A pneumatic head moves up and down on four hardened 20 mm shafts. Each shaft carries a ring that lands on a urethane buffer and so ends the downward stroke. Design the ring; 80 a year.

The buffer has an outside diameter of 44 mm and a bore of 21 mm. With the head up, the ring's underside must be 50 mm above it, and the shaft ends 13 mm above that underside.

Cylinders and weight together press with about 850 N. Normally the four rings share it, but until they have been set level one may take it all. The fitter has to shift each ring by fractions of a millimetre and lock it. The shaft is too hard to drill and must not be scored, since it runs in a ball bush. Indoor use, several hundred strokes an hour.

A hard shaft that must stay smooth rules out pins and set screws, so the ring grips by friction. It has a reamed 20 mm bore, one 1.5 mm slit and an M4 screw across the slit. Loosened, it slides to any height.

The screw sits 15 mm from the axis. At about 2.5 kN of tension it should hold roughly 1 kN along the shaft. That covers 850 N on one ring, though narrowly, and is about five times the normal share of 210 N.

The outside is 44 mm, the same as the buffer, so the whole buffer face works. It also leaves a 12 mm wall to take the screw and its sunk head. The ring is 10 mm thick, with 3 mm of shaft above it.

It is turned from 6061, then drilled and slit. The buffer spreads the blow, so the landing face need not be hard.

The part in build123d (millimetres):

```python
"""Shaft collar."""

from math import hypot
from build123d import *

CLEAR = {3: 3.4, 4: 4.5, 5: 5.5, 6: 6.6, 8: 9}
SINK = {3: (6, 5), 4: (8, 4.4), 5: (10, 5.5), 6: (11, 6.5), 8: (15, 8.5)}
LEAD_IN = 0.5
SLIT = 1.5
CLAMP_SEAT = 6
GUIDE_D = 20
COLLAR_D = 44
COLLAR_T = 10
COLLAR_SCREW_X = 15
CENTRE = [(0, 0)]
UP, DOWN = (Align.CENTER, Align.CENTER, Align.MIN), (Align.CENTER, Align.CENTER, Align.MAX)
CUT = Mode.SUBTRACT


def on_face(face, at, spots):
    axis = "XYZ".index(face[1])
    normal = [float(face[0] + "1") * (k == axis) for k in range(3)]
    across = (1, 0, 0) if axis else (0, 1, 0)
    return Locations(*[Plane((*s[:axis], at, *s[axis:]), across, normal).location for s in spots])


def block(x, y, z, mode=Mode.ADD):
    """A box between limits; a single number is a centred width."""
    spans = [sorted(s) if isinstance(s, tuple) else (-s / 2, s / 2) for s in (x, y, z)]
    with Locations(tuple(sum(s) / 2 for s in spans)):
        Box(*(b - a for a, b in spans), mode=mode)


def drill(face, at, spots, d, depth):
    with on_face(face, at, spots):
        Cylinder(d / 2, depth, align=DOWN, mode=CUT)


def bore(face, at, spots, d, depth, both_ends=False):
    """A hole with a lead-in, for a pin, bush, shaft or cable."""
    far = [(d / 2, LEAD_IN - depth), (d / 2 + LEAD_IN, -depth)] if both_ends else [(d / 2, -depth)]
    cutter = revolve(Plane.XZ * outline([(0, 0), (d / 2 + LEAD_IN, 0), (d / 2, -LEAD_IN), *far, (0, -depth)]), Axis.Z, mode=Mode.PRIVATE)
    with on_face(face, at, spots):
        add(cutter, mode=CUT)


def counterbore(face, at, spots, m, through, sink=None):
    drill(face, at, spots, CLEAR[m], through)
    drill(face, at, spots, *(sink or SINK[m]))


def pinch(at, m, radius, seat=CLAMP_SEAT):
    """The hole of a clamp screw, across a slit that lies in the XZ plane."""
    drill("-Y", -radius, [at], m, 2 * radius)
    counterbore("-Y", -radius, [at], m, radius, (SINK[m][0], radius - seat))


def outline(points, inside_r=0):
    """A polygon, its inside corners rounded for the cutter."""
    if sum(a[0] * b[1] - a[1] * b[0] for a, b in zip(points, points[1:] + points[:1])) < 0:
        points = points[::-1]
    turns = zip(points[-1:] + points[:-1], points, points[1:] + points[:1])
    inside = [b for a, b, c in turns if (b[0] - a[0]) * (c[1] - b[1]) < (b[1] - a[1]) * (c[0] - b[0])]
    with BuildSketch(mode=Mode.PRIVATE) as sketch:
        Polygon(*points, align=None)
        if inside_r:
            fillet([v for v in sketch.vertices() if any(hypot(v.X - x, v.Y - y) < 0.01 for x, y in inside)], inside_r)
    return sketch.sketch


def rims(piece, d):
    return [e for e in piece.edges().filter_by(GeomType.CIRCLE) if abs(e.radius - d / 2) < 0.001]


with BuildPart() as piece:
    Cylinder(COLLAR_D / 2, COLLAR_T, align=UP)
    chamfer(rims(piece, COLLAR_D), LEAD_IN)
    bore("-Z", 0, CENTRE, GUIDE_D, COLLAR_T)
    block((0, COLLAR_D), SLIT, (0, COLLAR_T), CUT)
    pinch((COLLAR_SCREW_X, COLLAR_T / 2), 4, COLLAR_D / 2)

result = piece.part
```
